Behind the upper thigh, a powered knee brace bears on the wearer through a stiff band with a fabric wrap inside it. This pad goes between wrap and leg.

- Load: 202 N at peak, pressing the band forward into the thigh.
- Band: 50 mm tall at the leg's outer side, narrowing to 28 mm at its tip behind the thigh.
- Wrap: 1.5 mm fabric, 92 mm tall. Its middle lies 16 mm below the band's. Its inner face has a 68.5 mm radius at the outer rear and 74.5 mm further in.
- A screw head, 10 mm across and 1.5 high, stands inward from the wrap behind the thigh. The wearer must not feel it.
- Sewn to the wrap; the same part for left and right.
- Sweat, and many wearers; 100 a year.

The band is narrow and has a screw head on its inside, so the pad has to cover both generously. It is 5 mm foam faced with fabric. Over the 1.5 mm head, 3.5 mm of foam remain without load. At peak, 202 N on the band's 3600 mm² or so make about 55 kPa, which would flatten a soft foam onto the head. So the foam must be a firm closed-cell one that takes at least 60 kPa to squeeze by a quarter; it soaks up no sweat either. It then keeps 3.75 mm, and about 2.2 mm over the head. Try that on a wearer at full load before the die is cut.

Flat, the pad is about 188 mm long: enough to start beside the strut, follow the outer rear of the thigh and end past its middle. It is bent into the wrap as it is sewn, and at radii near 70 mm it needs no forming.

At its tallest it is about 160 mm, so foam stands far above and below the band, and no hard edge meets the leg. It tapers to 84 mm at the outer end and 104 mm at the inner one. It is sewn on with its middle line 7 mm below the band's, so at the outer end 10 mm of foam still stand above the band and 24 mm below. The outline is the same above and below its middle line, so turning the pad upside down, with the same face to the leg, makes it fit the other leg. A cutting die is cheap enough for 100 a year.

The model, in CadQuery:

```python
"""Thigh pad."""

from math import asin, atan2, cos, degrees, hypot, radians, sin, sqrt
import cadquery as cq

LAP_GAP = 0.1
WRAP_THICK = 1.5
WRAP_REAR, WRAP_MEDIAL_REAR = (19.5, 14, 70), (-12, 8, 76)  # its outer face
THIGH_PAD_HEIGHT = 160
THIGH_PAD_THICK = 5


def polar(r, angle, centre=(0, 0)):
    return (centre[0] + r * cos(radians(angle)), centre[1] + r * sin(radians(angle)))


EDGE_BLEND = 9


def grown(wheel, by):
    return (wheel[0], wheel[1], wheel[2] + by)


def tangent_end(wheel, heading, run):
    """An end of a path, so far along the tangent that touches a wheel at that heading."""
    return (*polar(run, heading, polar(wheel[2], heading - 90, wheel)), 0)


def runs(wheels):
    """The straights and arcs of a path that is drawn tight round its wheels.

    Each run is (start, heading, length, radius); a straight has radius 0.
    """
    path = []
    before = None
    for (x0, y0, r0), (x1, y1, r1) in zip(wheels, wheels[1:]):
        apart = hypot(x1 - x0, y1 - y0)
        heading = degrees(atan2(y1 - y0, x1 - x0) - asin((r1 - r0) / apart))
        if path:
            turn = (heading - before) % 360
            path.append((polar(r0, before - 90, (x0, y0)), before, radians(turn) * r0, r0))
        path.append((polar(r0, heading - 90, (x0, y0)), heading, sqrt(apart**2 - (r1 - r0) ** 2), 0))
        before = heading
    return path


def on_run(run, s, left=0):
    start, heading, _, radius = run
    if not radius:
        return polar(left, heading + 90, polar(s, heading, start))
    return polar(radius - left, heading - 90 + degrees(s / radius), polar(radius, heading + 90, start))


def on_path(path, s, left=0):
    for run in path[:-1]:
        _, _, run_length, _ = run
        if s <= run_length:
            return on_run(run, s, left)
        s -= run_length
    return on_run(path[-1], s, left)


def edge_height(edge, s):
    """The height of a band's edge: straight from row to row, with rounded corners."""
    slopes = [(z1 - z0) / (s1 - s0) for (s0, z0), (s1, z1) in zip(edge, edge[1:])]
    height = edge[0][1] + slopes[0] * (s - edge[0][0])
    for (corner, _), before, after in zip(edge[1:], slopes, slopes[1:]):
        height += (after - before) * (max(s - corner, 0) + max(EDGE_BLEND - abs(s - corner), 0) ** 2 / (4 * EDGE_BLEND))
    return height


def draw_run(sketch, run, share, left):
    """Draw a run from the sketch's last point to its end (share 1) or its start (share 0)."""
    _, _, run_length, radius = run
    end = on_run(run, run_length * share, left)
    if radius:
        return sketch.threePointArc(on_run(run, run_length / 2, left), end)
    return sketch.lineTo(*end)


def band_section(path, thick, z):
    """The closed outline of a band, along its inner face and back along its outer face."""
    sketch = cq.Workplane("XY", origin=(0, 0, z)).moveTo(*on_run(path[0], 0, thick / 2))
    for run in path:
        sketch = draw_run(sketch, run, 1, thick / 2)
    _, _, last_length, _ = path[-1]
    sketch = sketch.lineTo(*on_run(path[-1], last_length, -thick / 2))
    for run in reversed(path):
        sketch = draw_run(sketch, run, 0, -thick / 2)
    return sketch.close()


def open_path(wheels, out, start, end):
    """A path at a distance outside its wheels; start and end are (heading, straight run)."""
    wheels = [grown(w, out) for w in wheels]
    return [tangent_end(wheels[0], start[0], -start[1]), *wheels, tangent_end(wheels[-1], *end)]


path = runs(open_path([WRAP_REAR, WRAP_MEDIAL_REAR], -WRAP_THICK - THIGH_PAD_THICK / 2, (90, 20), (200, 8)))
length = sum(run_length for _, _, run_length, _ in path)
# half width along the way, as rows of (distance along, height)
rows = [(0, 42), (30, 55), (78, 76), (length - 31, THIGH_PAD_HEIGHT / 2), (length, 52)]

high = max(z for _, z in rows) + 1
steps = 90
stations = [-0.2 + (length + 0.4) * k / steps for k in range(steps + 1)]

result = band_section(path, THIGH_PAD_THICK, -high).extrude(2 * high)
for way in (-1, 1):
    rails = [
        cq.Edge.makeSpline(
            [
                cq.Vector(*on_path(path, s, side * (THIGH_PAD_THICK + LAP_GAP) / 2), way * edge_height(rows, s))
                for s in stations
            ],
            parameters=stations,
        )
        for side in (1, -1)
    ]
    waste = cq.Solid.extrudeLinear(cq.Face.makeRuledSurface(*rails), cq.Vector(0, 0, way * 2 * high))
    result = result.cut(cq.Workplane(obj=waste))
```
